This arm houses the gears of a floor robot's right wheel and swings 27 degrees about its own motor's axis. Datum: that axis, at the motor's front face. The motor lies inboard.

- Motor: 24.4 mm across, boss 6.5, two M3 holes 17 apart.
- Behind the axis, in a row that rises 3.1 degrees rearward when the robot stands: 2 mm gear pins at 13.5 and 31.5, wheel axle at 55.5. The axle's gear is 39.4 across.
- Axle bush 10 x 14 x 10, from 5.8 inboard to 4.2 outboard.
- Wheel 66 across, from 1 to 16 inboard.
- A cover closes the gears 14 outboard and carries the outer pivot, a trunnion of 8.
- Pivot bearing: bore 28.25, 18.2 to 20.4 inboard. Its outboard face leans, and stands 18.05 inboard at 16 above and below the axis.
- A spring hook of 0.8 wire pulls rearward with 12 N, 34 above the axis, 7 ahead, 12.5 outboard.
- A roof slot 20 to 22 above the axis limits the swing. It runs from 9.6 behind to 11.5 ahead, 4.2 wide, centred 12.5 outboard.
- Wheel load 14.5 N; hair and dust; 50,000 a year.

One moulding can be gear case, motor mount and suspension arm together, so I make it a closed ABS tub with 2 mm walls, 14 mm deep. Its outline tapers from a radius of 14.5 mm at the motor to 22.5 mm at the axle, which leaves about 0.7 mm round the largest gear.

A sleeve over the motor ends in a journal of 28 mm, so the motor's axis becomes the pivot without a separate shaft. Two fins along the sleeve end about 0.25 mm from the bearing's face and limit how far the arm can move inboard.

The spring pulls on a horn 3 mm thick and 8 mm wide at its eye, which also meets the ends of the slot. Gussets spread its root along the rim. Where they begin, the pull alone gives 12 × 17 / (3 × 12.5² / 6) = 2.6 MPa. While the robot stands, the slot's front end also pushes the horn rearward with (14.5 × 55.4 - 12 × 34) / 21 = 19 N. Together they give (12 × 17 + 19 × 4) / (3 × 12.5² / 6) = 3.6 MPa, still low enough for a load that never stops.

The bush sits in an 18 mm boss. Its seat is moulded small and reamed to 13.92 mm, so that the press fit doesn't hang on shrinkage.

CAD program (CadQuery, mm):

```python
"""Right wheel arm. The origin is on the motor's axis at its front face; x runs rearward to the axle, y down and z outboard."""

import math
import cadquery as cq

WALL = 2
DRAFT = 0.6  # degrees
SLOPE = math.tan(math.radians(DRAFT))
CORNER_R, RIB_R = 1, 0.6  # inside corners between walls, and at the roots of ribs and bosses
SMALL_BOSS = 5
SMALL_PILOT = 1.75
LIGHT_PRESS = 0.03
CASE_RIM = 14
PIN_D = 2
PIN_CAP = 0.8
PINION_Z, FIRST_Z, SECOND_Z = 12, 42, 48
WHEEL_GEAR_Z = 48
GATE_ROOM = 0.5
HUB_D = 7.6
FINE, MIDDLE, COARSE = 0.5, 0.6, 0.8  # modules
FIRST_X = FINE * (PINION_Z + FIRST_Z) / 2
SECOND_X = FIRST_X + MIDDLE * (PINION_Z + SECOND_Z) / 2
ARM_L = SECOND_X + COARSE * (PINION_Z + WHEEL_GEAR_Z) / 2
ARM_SCREWS = [(17, 14.2), (17, -14.2), (38.5, 17.3), (38.5, -17.3)]
WHEEL_BUSH_Z = -5.8
WHEEL_BUSH_SEAT = 13.92  # reamed, for a bush 10 x 14
MOTOR_370 = dict(d=24.4, length=30.8, boss=6.5, shaft=2, reach=8, screws=8.5, thread=3)
WHEEL_D = 66
ARM_X = 119
PIVOT_Z = 30
ARM_RISE = math.degrees(math.asin((WHEEL_D / 2 - PIVOT_Z) / ARM_L))
WELL = (100.5, 136.6, -46.3, 61.6)
SLEEVE_D = 28
THRUST_R = 16.6
SLEEVE_ROOT = 160  # degrees of the sleeve's foot that stand on the case's back, and are rounded into it
EYE, EYE_R, HORN_T, HORN_HEEL = (7.5, 34), 4, 3, (-2, 14)  # the horn, ahead of and above the pivot


def polar(radius, angle, x=0, y=0):
    return x + radius * math.cos(math.radians(angle)), y + radius * math.sin(math.radians(angle))


def level(z):
    return cq.Workplane("XY", origin=(0, 0, z))


def lead_ins(d, places, z, depth=0.4):
    """Chamfers at the mouths of holes that run downward from z."""
    return level(z).pushPoints(places).circle(d / 2 + depth).extrude(-(depth + 0.05), taper=45)


def arm_outline(by=0):
    """A band drawn tight round the motor's end and the wheel's end, at the case's rim."""
    small, large = 14.5 + by, 22.5 + by
    side = math.degrees(math.acos((small - large) / ARM_L))
    return (
        level(CASE_RIM)
        .moveTo(*polar(small, side))
        .threePointArc((-small, 0), polar(small, -side))
        .lineTo(*polar(large, -side, ARM_L))
        .threePointArc((ARM_L + large, 0), polar(large, side, ARM_L))
        .close()
    )


front, back = EYE[0] + EYE_R, EYE[0] - EYE_R
horn = (
    level(CASE_RIM - HORN_T)
    .moveTo(*HORN_HEEL)
    .lineTo(HORN_HEEL[0], 5)
    .lineTo(front, 5)
    .lineTo(front, EYE[1])
    .threePointArc((EYE[0], EYE[1] + EYE_R), (back, EYE[1]))
    .lineTo(back, EYE[1] - EYE_R)
    .close()
    .moveTo(back + 3.4, EYE[1])
    .circle(2.2 / 2)
    .extrude(HORN_T)
)
gussets = (
    level(CASE_RIM - HORN_T)
    .polyline([(-10, 15.6), (0, 0), (14, -3), (15.1, 1), (front, 17), (0, 19)])
    .close()
    .extrude(HORN_T)
)
horn = horn.union(gussets)  # gussets spread its root along the rim
saddle = WELL[0] + 0.7 - ARM_X

# tub, with the horn on its rim
cavity = arm_outline(-WALL).extrude(WALL - CASE_RIM, taper=DRAFT).faces("<Z").edges().fillet(CORNER_R)
arm = (
    arm_outline()
    .extrude(-CASE_RIM, taper=DRAFT)
    .union(horn.rotate((0, 0, 0), (0, 0, 1), 180 + ARM_RISE))
    .cut(cavity)
)

# screw bosses
bosses = level(CASE_RIM).pushPoints(ARM_SCREWS).circle(SMALL_BOSS / 2).extrude(1 - CASE_RIM, taper=-DRAFT)
pilots = (
    level(CASE_RIM)
    .pushPoints(ARM_SCREWS)
    .circle((SMALL_PILOT + SLOPE * CASE_RIM / 2) / 2)
    .extrude(-CASE_RIM, taper=DRAFT)
)
arm = arm.union(bosses).cut(pilots).cut(lead_ins(SMALL_PILOT, ARM_SCREWS, CASE_RIM))

# motor seat and pin holes
floor_holes = (
    level(0)
    .circle((MOTOR_370["boss"] + 0.1) / 2)
    .extrude(WALL)
    .pushPoints([(0, MOTOR_370["screws"]), (0, -MOTOR_370["screws"])])
    .circle((MOTOR_370["thread"] + 0.2) / 2)
    .extrude(WALL)
    .pushPoints([(FIRST_X, 0), (SECOND_X, 0)])
    .circle((PIN_D - LIGHT_PRESS) / 2)
    .extrude(WALL)
)
thrust_ring = level(WALL).pushPoints([(FIRST_X, 0)]).circle(HUB_D / 2).circle(HUB_D / 2 - 0.9).extrude(GATE_ROOM)
arm = arm.cut(floor_holes).union(thrust_ring)

# the motor's sleeve is the inner journal
sleeve = (
    cq.Workplane("XZ")
    .polyline([
        (12.35, 0),
        (SLEEVE_D / 2 + 0.34, 0),
        (SLEEVE_D / 2 + 0.15, saddle),
        (SLEEVE_D / 2, saddle),
        (SLEEVE_D / 2 - 0.05, saddle - 4),
        (12.6, saddle - 4),
    ])
    .close()
    .revolve(360, (0, 0), (0, 1))
)
toe = SLEEVE_D / 2 + 0.3 + RIB_R
root = (
    cq.Workplane("XZ")
    .moveTo(SLEEVE_D / 2, 0)
    .lineTo(SLEEVE_D / 2, -RIB_R)
    .lineTo(toe - RIB_R, -RIB_R)
    .threePointArc(polar(RIB_R, 135, toe, -RIB_R), (toe, 0))
    .close()
    .revolve(SLEEVE_ROOT, (0, 0), (0, 1))
    .rotate((0, 0, 0), (0, 0, 1), -SLEEVE_ROOT / 2)
)
fin_y = (13.4 + THRUST_R) / 2
fins = (
    level(CASE_RIM)
    .pushPoints([(0, fin_y), (0, -fin_y)])
    .rect(1.8, THRUST_R - 13.4)
    .extrude(saddle - CASE_RIM, taper=DRAFT)
)
arm = arm.union(sleeve).union(root)
arm = arm.union(fins)  # their ends meet the pivot bearing's face and keep the wheel off the wall beside it

# They close the pins' holes in the case's back; the first stands clear of the motor.
pin_caps = (
    level(0)
    .pushPoints([(FIRST_X + 0.7, 0)])
    .circle(3.2 / 2)
    .extrude(-PIN_CAP)
    .pushPoints([(SECOND_X, 0)])
    .circle(4.4 / 2)
    .extrude(-PIN_CAP)
)
arm = arm.union(pin_caps)

# wheel bush
axle = [(ARM_L, 0)]
arm = arm.union(level(0).pushPoints(axle).circle(9).extrude(WHEEL_BUSH_Z, taper=DRAFT))
arm = arm.union(level(WALL).pushPoints(axle).circle(9).extrude(WHEEL_BUSH_Z + 10 - WALL))
arm = (
    arm.edges("%CIRCLE")
    .filter(
        lambda e: e.IsClosed()
        and e.radius() > SMALL_BOSS
        and min(abs(e.Center().z), abs(e.Center().z - WALL)) < 0.01
    )
    .fillet(RIB_R)
)
arm = arm.cut(level(WHEEL_BUSH_Z).pushPoints(axle).circle(WHEEL_BUSH_SEAT / 2).extrude(10))
arm = arm.cut(lead_ins(WHEEL_BUSH_SEAT, axle, WHEEL_BUSH_Z + 10))

result = arm
```
